We need the plate that keeps the punches in a press tool's first section from hammering into its mild steel shoe for 1.5 million strokes. It fills the 20 mm between shoe and punch holder. Sizes in mm from its middle, x with the feed:

- Punches: 10 x 220 at (86, 0), 119 kN; 8 x 56 at (143, 0), 32 kN; 112 x 44 at (36, ±160); 11 mm heads at (-41, ±187) and (145, ±160), 4.9 kN each.
- M4 threads in their backs, reached through the shoe: (86, 0/±32/±64/±96), (143, ±16). M6: (1/71, ±160).
- 25 mm pin heads: (±216, ±227).
- 12 mm dowels: (-166, -220), (166, 220).
- M10 screws: (0/±243, ±232), (-66/115, 0).
- 32 mm spring holes: (-181/-91/189, ±45/±125), (-1/49, ±45/±110), (134, ±110).
- 12 mm bolts: (-211/-71/-31/219, ±85), (-41, ±125).

Room: x -265 to 261, y ±259. Ten a year.

The plate has to stay flat under repeated blows, so it is O1 tool steel, milled, hardened and ground to 20 mm. Of the cutting punches, the 8 x 56 one presses hardest: 32,000 N on about 400 mm², less its corners and screw holes, is 80 MPa. That crushes nothing, but a hard face also resists being dented stroke after stroke.

The plate is left solid behind the round punches and guide pins, so it closes their seats.

The punch screws' heads sink into the shoe side, 6 mm deep for M4 and 7 mm for M6. That leaves 14 and 13 mm of steel under them, and a key through the shoe can release a punch with the plate in place.

Dowels, M10 screws and bolts pass with clearance, in holes of 13, 11 and 13.5 mm. The plate locates no punch or pin, so it needs no fitted holes.

At 521 x 500 mm it stays inside the room. Four M8 threads take lifting eyes, and a 4 mm deep pry slot opens toward the holder.

The model, in CadQuery:

```python
"""Punch backing 1."""

import cadquery as cq

PITCH = 145
LINE = [PITCH * k for k in range(-4, 7)]  # where one panel meets the next
STATION = [x - 68 for x in LINE]
SEAMS, SEAM_GAP, PLATE_W, EDGE = (-800, -278, 100, 524, 800), 1, 500, 1
SECTIONS = range(4)
PUNCH_BACK_T = 20
CLEAR = {4: 4.8, 6: 7, 8: 9, 10: 11, 12: 13.5}
SINK = {4: (8, 6), 6: (11, 7), 8: (15, 9), 10: (18, 11), 12: (20, 13)}
CORNER = 3.5
SPRING_HOLE = 32


def rows(xs, *ys):
    """Places at each x, at each y on both sides of the strip's centre line."""
    return [(x, side * y) for x in xs for y in ys for side in ((-1, 1) if y else (1,))]


def repeat(offsets, places):
    return [(x + u, y + v) for x, y in places for u, v in offsets]


def inset(by):
    """The x of places so far in from both ends of each section."""
    return [x for a, b in zip(SEAMS, SEAMS[1:]) for x in (a + by, b - by)]


ENDS = list(zip(SEAMS, SEAMS[1:]))
MID = [(a + b) / 2 for a, b in ENDS]
LENGTH = [b - a - SEAM_GAP for a, b in ENDS]
SCREW_INSET = 18
DOWEL_INSET = 95
DOWEL_Y = 220
BOSS_Y = 160
RIB_Y = 134
SCREW_Y = PLATE_W / 2 - SCREW_INSET
SCREWS = rows(inset(SCREW_INSET) + MID, SCREW_Y)
SCREWS += rows((-605, -424, -215, 80, 185, 462, 660, 750), 0)
DOWELS = list(zip(inset(DOWEL_INSET), [-DOWEL_Y, DOWEL_Y] * len(SECTIONS)))
KNOCK_INSET, KNOCK_STEP, KNOCK_Y = 70, 45, 238
JACK_D = 8
BACK_JACKS = rows(inset(KNOCK_INSET + KNOCK_STEP), KNOCK_Y)
SPRINGS = rows((-720, -630, -350, -250, -200, -150, 40, 130, 180, 275, 335, 385, 485, 570, 665, 760), 45, 125)
SPRINGS += rows((-540, -490), 45, 110) + rows([-405], 110)  # these clamp the strip round the boss punches
SPRINGS += rows((-250, -130), 175) + rows([-100], 45, 95)  # more of them where the stripper forms the dimples
BOLTS = rows((-750, -570, -320, -250, -150, 70, 125, 310, 500, 555, 770), 85)
BOLTS += rows((-610, -190, -60, 270, 350), 85) + rows([-580], 125)  # the long strippers' middles carry most of the preload
PANEL_Y, MISMATCH = 182, 0.2  # the cut-off stays just outside the end that the edge punch has cut
CUT_OFF_Y = PANEL_Y + MISMATCH + 9
PUNCHES = {  # places, screw size, screws in each punch
    "Boss punch": (rows([STATION[1]], BOSS_Y), 6, rows((-35, 35), 0)),
    "Long slot punch": ([(STATION[1] + 50, 0)], 4, rows([0], 0, 32, 64, 96)),
    "Short slot punch": ([(STATION[2] - 38, 0)], 4, rows([0], 16)),
    "Rib punch": (rows([STATION[4]], RIB_Y), 4, rows((-35, 35), 0)),
    "Window punch": (rows([STATION[6]], 70), 6, rows([0], 0, 30)),
    "Edge punch": (rows([STATION[6]], PANEL_Y + 4), 4, rows((-35, 0, 35), 0)),
    "Parting punch": ([(LINE[7], 0)], 4, rows([0], *range(0, 151, 30))),
    "Rear cut-off punch": ([(LINE[9], CUT_OFF_Y)], 6, rows((-80, 25), 0)),
    "Front cut-off punch": ([(LINE[9], -CUT_OFF_Y)], 6, rows((-80, 25), 0)),
}
PUNCH_SCREWS = {d: [p for places, size, screws in PUNCHES.values() if size == d for p in repeat(screws, places)] for d in (4, 6)}
DOWEL_CLEAR = 13
PUNCH_BACK_HOLES = [(BACK_JACKS, JACK_D), (SPRINGS, SPRING_HOLE), (BOLTS, CLEAR[12]), (DOWELS, DOWEL_CLEAR), (SCREWS, CLEAR[10])]
RELIEF_DEPTH = 4
PRY_SLOT = [(-292, -PLATE_W / 2)]


def on(n, places):
    """The places on section n, from that section's middle."""
    return [(x - MID[n], y) for x, y in places if abs(x - MID[n]) < LENGTH[n] / 2]


n = 0

pry_slot = (
    cq.Workplane("XY")
    .pushPoints(on(n, PRY_SLOT))
    .rect(10, 16)
    .extrude(RELIEF_DEPTH)
    .edges("|Z")
    .fillet(CORNER)
)

plate = (
    cq.Workplane("XY")
    .box(LENGTH[n], PLATE_W, PUNCH_BACK_T, centered=(True, True, False))
    .faces("|Z")
    .edges()
    .chamfer(EDGE)
    .cut(pry_slot)
    .faces(">Z")
    .workplane(origin=(0, 0, PUNCH_BACK_T))
)
for places, d in PUNCH_BACK_HOLES:
    plate = plate.pushPoints(on(n, places)).hole(d)
for d, places in PUNCH_SCREWS.items():
    plate = plate.pushPoints(on(n, places)).cboreHole(CLEAR[d], *SINK[d])

result = plate
```
